Lower shell of a lawn robot's front body. Datum: floor under rear axle, x forward, z up, mm.

- Roll-joint flange: x 88, clamped on the heads of headed inserts, with a 3 mm gasket squeezed to 2.4 behind it; M5 at y ±44, z 155±16; 30 tube.
- Cover: flange z 185, corners (x,±y,r) (88,79,12) (338,79,26) (341,180,34) (415,180,32) (455,62,8) (467,53,10); 3 mm cord; self-sealing 4.2 screws from below at (116,±65,228) (310,±65,226) (354,±121,220) (420,±121,212) (452,0,212).
- Cutter: 74 cup sliding at (210,0), drafted to 75.4 in the wiper at the lowest cut, wiper 85×7; 10 mm rods (168,±40), their posts' tops at z 177 the cutter's lower stop; screw bearing 15×5 at (156,0,177.5).
- Steering: 36 nose at (385,±148), three M4s on radius 22, one pointing outward; plate z 194, screws (385±23,±80/±103), 3 mm locating holes in it (385±23,±91.5).
- Board: z 162, (360±70,±45).
- Guards below, z 150: (140/210/280,±65) (444,±15/±45) (420,±75).
- Bumper: M5 (433,±155,168).
- 12 mm sensors: (434,±78) (455.5,±30).

Loads: 30 N m roll, 200 N cutter screw, 75 N bumper. Hosing, sun. 1,500 yearly.

So many things locate on this shell that one moulding is the way to hold them together. I use ASA with 3 mm walls, for the sun. Most features draw up or down; side cores form the roll joint's pad and the bumper's pads.

The floor lies at z 150 and drops to a keel at 126 round the cutter, where a ring seats the wiper. The rods stand in sockets 25 mm deep, to be bonded, and the screw's bearing has its own post, so the screw's downward push goes into the keel.

At the roll pad, heat-set M5 inserts sit in ribbed bosses. The 30 N m on four inserts 46.8 mm from the axis is 160 N each.

Guard screws enter blind bosses from below, so their holes never open into the dry space. Two 3 mm pegs on each side place the steering motor's plate and set its gear mesh. The rim's groove has a higher wall inside than outside, and rain spills outward.

CAD program (CadQuery, mm):

```python
"""Front chassis."""

from math import atan2, copysign, cos, degrees, hypot, radians, sin, tan
import cadquery as cq

SIDES = (-1, 1)
AXLE_Z = 155  # rear axle, and the roll axis between the bodies
BLADE_X = 210
STEER_X, STEER_Y = 385, 148
WALL = 3
DRAFT, FINE, PIN = 1.5, 0.6, 0.55  # degrees: walls; ribs, bosses and deep cores; core pins
COVE, ROOT = 1.5, 0.8  # inside corners: between walls; at ribs and bosses, and where room is short
PILOT = {2.9: 2.3, 3.5: 2.8, 4.2: 3.3}  # holes for thread-forming screws
INSERT_HOLE, INSERT_L = {4: 5.6, 5: 6.4}, {4: 8, 5: 9.5}  # for heat-set inserts 6.3 and 7.1 over their knurls
INSERT_HEAD_T = 1.1
CLEAR = {3: 3.4, 4: 4.5, 5: 5.5, 6: 6.6}
LIP_H, LIP_OUT, LIP_IN = 4, -2.2, -0.7  # the groove's outer wall
DAM_H, DAM_OUT, DAM_IN = 5.5, 2.4, 3.7  # its inner wall is higher, so that rain spills outward


def mirrored(half):
    """A whole outline from its half on the +y side."""
    return [*half, *[(p[0], -p[1], *p[2:]) for p in reversed(half) if p[1]]]


def box(x0, x1, y0, y1, r=0):
    return [(x0, y0, r), (x1, y0, r), (x1, y1, r), (x0, y1, r)]


def polar(r, angle):
    return r * cos(radians(angle)), r * sin(radians(angle))


def ring_of(r, count, first=0):
    return [polar(r, first + 360 * k / count) for k in range(count)]


def both(places):
    """Places on the left with their twins on the right."""
    return [(p[0], s * p[1], *p[2:]) for p in places for s in (SIDES if p[1] else (1,))]


GASKET_GAP = 2.4
PAD_BOSS, PAD_COLLAR = 12.5, 10
ROLL_FRONT = 88
ROLL_W = 106
ROLL_SCREWS = [(y, z) for y in (-44, 44) for z in (-16, 16)]
TUBE_D = 30
SLEEVE_D = 40
ROLL_PORT = SLEEVE_D + 3
SEAL_FACE = 55
FRONT_X0, BODY_X0, SPINE_Y = 88, 100, 79
WINGS = [(338, SPINE_Y, 26), (341, 180, 34), (415, 180, 32), (455, 62, 8), (467, 53, 10)]
FRONT_PLAN = mirrored([(FRONT_X0, SPINE_Y, 12), *WINGS])
BODY_PLAN = mirrored([(BODY_X0, SPINE_Y, 12), *WINGS])
FRONT_RIM, FLOOR_Z, KEEL_Z = 185, 150, 126
KEEL_PLAN = box(BODY_X0 + 1.5, 272, -55, 55, 10)
FRONT_TOWERS = both([(116, 65, 228), (310, 65, 226), (354, 121, 220), (420, 121, 212), (452, 0, 212)])
FRONT_AT = (360, 0, 162)
FRONT_HOLES = both([(-70, 45), (70, 45)])
FRONT_COILS = both([(434, 78)])
GUARD_SCREWS = [(BLADE_X + k * 70, 65) for k in (-1, 0, 1)]
COMB_SCREWS = both([(444, 15), (444, 45), (420, 75)])
MOUNT_Y = 155
MOUNT_Z = 168
MOUNT_X = 433
MOUNT_W = 24
MOUNT_H = 28
BUMP_SENSORS = both([(455.5, 30)])
CUP_R = 37
RODS = [(-42, -40), (-42, 40)]
ROD_D = 10
ROD_Z0 = 152
ROD_POST = 177
SCREW_X = -54
FOOT_Z, FOOT_D, FOOT_W = 177.5, 15, 5  # the lead screw stands in an ISO 15 bearing 696
WIPER_D, WIPER_H = 85, 7
BOSS_NOSE = 36
BOSS_SCREWS = ring_of(22, 3, 90)
STEER_PLATE_Z, STEER_PLATE_T = 194, 2
STEER_POSTS = [(x, y) for x in (-23, 23) for y in (-45, -68)]
STEER_PEGS, STEER_PEG_D = [(x, (STEER_POSTS[0][1] + STEER_POSTS[1][1]) / 2) for x, _ in STEER_POSTS[::2]], 3  # they set the mesh


def outline(corners, inset=0, z=0, plane=cq.Plane.XY()):
    """A closed wire through corners (x, y, radius), moved inward by inset."""
    points = [cq.Vector(c[0], c[1], z) for c in corners]
    sense = copysign(1, sum(a.x * b.y - a.y * b.x for a, b in zip(points, points[1:] + points[:1])))
    bends = []
    for k, corner in enumerate(corners):
        come, go = (points[k] - points[k - 1]).normalized(), (points[(k + 1) % len(points)] - points[k]).normalized()
        turn = atan2(come.cross(go).z, come.dot(go)) * sense
        tip = points[k] + cq.Vector(-come.y - go.y, come.x + go.x, 0) * (sense * inset / (1 + come.dot(go)))
        r = max(corner[2] - copysign(1, turn) * inset, 0.3) if len(corner) > 2 and corner[2] else 0
        run = r * tan(abs(turn) / 2)
        bends.append([tip - come * run, tip + (go - come).normalized() * (r / cos(turn / 2) - r), tip + go * run] if r else [tip])
    edges = []
    for bend, following in zip(bends, bends[1:] + bends[:1]):
        edges += [cq.Edge.makeThreePointArc(*bend)] if len(bend) == 3 else []
        edges.append(cq.Edge.makeLine(bend[-1], following[0]))
    return cq.Wire.assembleEdges(edges).moved(cq.Location(plane))


def prism(corners, z0, z1, inset=0, draft=0, plane=cq.Plane.XY()):
    """An outline drawn from z0 to z1, narrowing on its way by the draft."""
    start = outline(corners, inset, z0, plane)
    if not draft:
        return cq.Solid.extrudeLinear(start, [], plane.zDir * (z1 - z0))
    end = outline(corners, inset + abs(z1 - z0) * tan(radians(draft)), z1, plane)
    if len(start.Edges()) > len(corners):
        return cq.Solid.makeLoft([start, end], True)
    walls = [
        cq.Face.makeFromWires(cq.Wire.makePolygon([a.startPoint(), a.endPoint(), b.endPoint(), b.startPoint()], close=True))
        for a, b in zip(start.Edges(), end.Edges())
    ]
    return cq.Solid.makeSolid(cq.Shell.makeShell([cq.Face.makeFromWires(start), *walls, cq.Face.makeFromWires(end)]))


def peg(at, d, z0, z1, draft=0, plane=cq.Plane.XY()):
    """A round post, d across at z0, narrowing toward z1 by the draft."""
    base = cq.Plane(origin=plane.toWorldCoords((at[0], at[1], z0)), xDir=plane.xDir, normal=plane.zDir * copysign(1, z1 - z0))
    height = abs(z1 - z0)
    if not draft:
        post = cq.Solid.makeCylinder(d / 2, height)
    else:
        post = cq.Solid.makeCone(d / 2, d / 2 - height * tan(radians(draft)), height)
    return post.moved(cq.Location(base))


def group(*solids):
    """Several solids on one stack, to be joined or cut together."""
    return cq.Workplane().newObject(solids)


def inside_corners(piece, where=lambda p: True):
    """The sharp edges in a piece's hollows, chosen by their middles."""
    body = piece.val()
    sides = {}
    for face in piece.faces().vals():
        for edge in face.Edges():
            sides.setdefault(edge.hashCode(), (edge, []))[1].append(face)
    corners = []
    for edge, faces in sides.values():
        middle = edge.positionAt(0.5)
        if len(faces) != 2 or not where(middle):
            continue
        a, b = [face.normalAt(middle).normalized() for face in faces]
        # out from one face and back through the other: still in the material only at a hollow
        if a.cross(b).Length > 0.5 and body.isInside(middle + (a - b) * 0.02):
            corners.append(edge)
    return piece.newObject(corners)


def level(*heights):
    return lambda p: any(abs(p.z - z) < 0.01 for z in heights)


def roll_plane(way, x=0):
    """On the roll axis, with z pointing forward (1) or back (-1) and y up."""
    return cq.Plane(origin=(x, 0, AXLE_Z), xDir=(0, way, 0), normal=(way, 0, 0))


def steer_places(places):
    """Places round both kingpins, with y pointing outward."""
    return [(STEER_X + s * x, s * (STEER_Y + y)) for s in SIDES for x, y in places]


def shifted(places, by):
    return [(p[0] + by[0], p[1] + by[1]) for p in places]


def tower(x, y, foot, top, hollow=False):
    """A hollow post that brings a cover screw up to the cover's boss."""
    return peg((x, y), 9, top - WALL, foot - 1, -FINE) if hollow else peg((x, y), 13.5, top, foot + 1, -FINE)


def rim_of(plan, z):
    """The flange under a cover, with the groove for its cord."""
    flange = group(prism(plan, z + LIP_H, z - WALL, LIP_OUT, DRAFT)).cut(group(prism(plan, z, z + LIP_H + 1, LIP_IN, -DRAFT)))
    dam = group(prism(plan, z - 1, z + DAM_H, DAM_OUT, FINE)).cut(group(prism(plan, z - 2, z + DAM_H + 1, DAM_IN, -FINE)))
    return flange.union(dam)


def pilot(at, d, mouth, bottom, plane=cq.Plane.XY()):
    """A cored hole that narrows from its mouth and is d across 4 deep."""
    return peg(at, d + 8 * tan(radians(PIN)), mouth, bottom, PIN, plane)


def pad(wall, face, bore, guide, screws, plane):
    """A mounting pad on a wall: a ring round the bore, a boss and collar for each insert's head, and ribs between them."""
    ribs = [
        prism(box(bore / 2 + 1, hypot(*p) - 5, -1, 1), face - 1, wall - 4, 0, -FINE).moved(
            cq.Location(plane) * cq.Location((0, 0, 0), (0, 0, 1), degrees(atan2(p[1], p[0])))
        )
        for p in screws
    ]
    bosses = [peg(p, PAD_BOSS, face, wall - 4, -FINE, plane) for p in screws]
    collars = [peg(p, PAD_COLLAR, face + GASKET_GAP - INSERT_HEAD_T, face, -FINE, plane) for p in screws]
    return group(peg((0, 0), bore + 6, face, wall - 4, -FINE, plane), *bosses, *collars, *ribs)


def pad_holes(wall, face, bore, guide, screws, plane):
    """The bore, which narrows in the wall to guide what passes through it, and the inserts' holes."""
    collar = face + GASKET_GAP - INSERT_HEAD_T
    return group(
        peg((0, 0), bore, face, wall + 0.5, PIN, plane),
        peg((0, 0), guide + 0.25, wall + 0.5, wall - 7, PIN, plane),
        *[pilot(p, INSERT_HOLE[5], collar, min(collar - INSERT_L[5], wall), plane) for p in screws],
    )


def pad_relief(wall, width, rim, plane):
    """The draft under a flange that overhangs a pad."""
    return prism(box(-width / 2, width / 2, rim - WALL - AXLE_Z - 5, rim - WALL - AXLE_Z + 0.2), wall + 1, wall + 40, 0, -FINE, plane)


def chassis_skin(inset=0):
    top = FRONT_RIM + bool(inset)
    body = group(prism(BODY_PLAN, top, FLOOR_Z + inset, 1 + inset, 1)).faces("<Z").edges().fillet(4 - inset)
    keel = group(prism(KEEL_PLAN, FLOOR_Z + 10, KEEL_Z + inset, inset, 1)).faces("<Z").edges().fillet(4 - inset)
    return body.union(keel)


TUBE_PAD = (-BODY_X0 - 1.5, -ROLL_FRONT - GASKET_GAP, ROLL_PORT, TUBE_D, ROLL_SCREWS, roll_plane(-1))
ROLL_ROOM = ROLL_W + 2


def coil_socket(at, floor):
    return peg(at, 17, floor + 10, floor - 1, -1).cut(pilot(at, 12.2, floor + 10, floor))


def mount_plane(side):
    return cq.Plane(origin=(0, side * MOUNT_Y, MOUNT_Z), xDir=(0, 1, 0), normal=(1, 0, 0))


floor, keel, w, h = FLOOR_Z + WALL, KEEL_Z + WALL, MOUNT_W / 2, MOUNT_H / 2
rods, board, posts, foot = shifted(RODS, (BLADE_X, 0)), shifted(FRONT_HOLES, FRONT_AT), steer_places(STEER_POSTS), (BLADE_X + SCREW_X, 0)

chassis = chassis_skin().union(rim_of(FRONT_PLAN, FRONT_RIM))
chassis = inside_corners(chassis, level(FLOOR_Z, FRONT_RIM - WALL)).fillet(COVE)
chassis = chassis.cut(group(
    pad_relief(TUBE_PAD[0] + 0.5, ROLL_ROOM, FRONT_RIM, roll_plane(-1)),
    peg((0, 0), SEAL_FACE + 0.8, -ROLL_FRONT - 0.4, -ROLL_FRONT + 5, -1, roll_plane(-1)),
))
chassis = chassis.union(pad(*TUBE_PAD))
chassis = inside_corners(
    chassis, lambda p: BODY_X0 < p.x < BODY_X0 + 4 and abs(p.y) > ROLL_PORT / 2 and FLOOR_Z + 0.1 < p.z < FRONT_RIM - 5
).fillet(ROOT)

for side in SIDES:
    plane = mount_plane(side)
    mount = prism(
        [(-w - 0.5, FRONT_RIM - MOUNT_Z - 1), (-w, -h, 2), (w, -h, 2), (w + 0.5, FRONT_RIM - MOUNT_Z - 1)],
        MOUNT_X - 24, MOUNT_X, plane=plane,
    )
    pocket = group(prism(box(2 - w, w - 2, 2 - h, h - 2, 2), MOUNT_X + 1, MOUNT_X - 22, 0, FINE, plane)).cut(group(
        peg((0, 0), 2 * INSERT_HOLE[5], MOUNT_X + 2, MOUNT_X - 24, -FINE, plane),
        prism(BODY_PLAN, 140, 190, 0.5),
    ))
    chassis = (
        chassis.union(group(mount))
        .cut(pocket)
        .cut(group(pilot((0, 0), INSERT_HOLE[5], MOUNT_X, MOUNT_X - INSERT_L[5] - 1, plane)))
    )

chassis = chassis.cut(chassis_skin(WALL)).cut(pad_holes(*TUBE_PAD))

# Towers, posts and seats inside
chassis = chassis.union(group(*[tower(x, y, FLOOR_Z, top) for x, y, top in FRONT_TOWERS]))
chassis = chassis.union(group(
    *[peg(p, 8.4, STEER_PLATE_Z, floor - 1, -FINE) for p in posts],
    *[peg(p, 6.4, FRONT_AT[2], floor - 1, -1) for p in board],
    *[peg(p, 8.4, floor + 13, floor - 1, -1) for p in both(GUARD_SCREWS) + COMB_SCREWS],
    *[peg(p, 15, ROD_POST, keel - 1, -1) for p in rods],
    *[coil_socket(p, floor) for p in FRONT_COILS + BUMP_SENSORS],
    peg((BLADE_X, 0), WIPER_D + 5, keel + WIPER_H, keel - 1, -1),
    peg(foot, FOOT_D + 5, FOOT_Z + FOOT_W + 0.5, keel - 1, -FINE),
))
for x, y in steer_places(STEER_PEGS):
    chassis = chassis.union(group(
        prism(box(x - 0.9, x + 0.9, y - 8.5, y + 8.5), STEER_PLATE_Z - 1, floor - 1, 0, -FINE),
        peg((x, y), STEER_PEG_D + 0.4, STEER_PLATE_Z - 0.5, floor - 1, -FINE),
        peg((x, y), STEER_PEG_D - 0.06, STEER_PLATE_Z - 0.5, STEER_PLATE_Z + STEER_PLATE_T + 0.4),
    ))
chassis = inside_corners(
    chassis, lambda p: level(keel)(p) or (level(floor)(p) and p.x < COMB_SCREWS[-1][0] - 5)
).fillet(ROOT)

chassis = chassis.cut(group(*[tower(x, y, FLOOR_Z, top, hollow=True) for x, y, top in FRONT_TOWERS]))
chassis = chassis.cut(group(
    *[peg(p, ROD_D + 0.05, ROD_Z0, ROD_POST + 1, -PIN) for p in rods],
    *[peg(p, 10, ROD_Z0 - WALL, KEEL_Z - 1, -1) for p in rods],
    pilot((BLADE_X, 0), WIPER_D + 0.15, keel + WIPER_H, keel),
))
chassis = chassis.cut(group(
    peg(foot, FOOT_D + 0.05, FOOT_Z, FOOT_Z + FOOT_W + 1, -PIN),
    peg(foot, FOOT_D - 2.5, FOOT_Z - 2, FOOT_Z, -1),
    peg(foot, FOOT_D, FOOT_Z - 2 - WALL, KEEL_Z - 1, -FINE),
))
chassis = chassis.cut(group(
    *[peg(p, CLEAR[4], p[2] - 5, p[2] + 1) for p in FRONT_TOWERS],
    *[pilot(p, PILOT[3.5], STEER_PLATE_Z, STEER_PLATE_Z - 13) for p in posts],
    *[pilot(p, 4, FLOOR_Z, STEER_PLATE_Z - 15) for p in posts],
    *[pilot(p, PILOT[2.9], FRONT_AT[2], FRONT_AT[2] - 9.5) for p in board],
    *[pilot(p, PILOT[4.2], FLOOR_Z, floor + 11) for p in both(GUARD_SCREWS) + COMB_SCREWS],
    peg((BLADE_X, 0), 2 * CUP_R + 2.2, KEEL_Z - 1, keel + 1),
    *[peg(p, BOSS_NOSE + 0.1, FLOOR_Z - 1, floor + 1) for p in steer_places([(0, 0)])],
    *[peg(p, CLEAR[4], FLOOR_Z - 1, floor + 1) for p in steer_places(BOSS_SCREWS)],
))

result = chassis
```
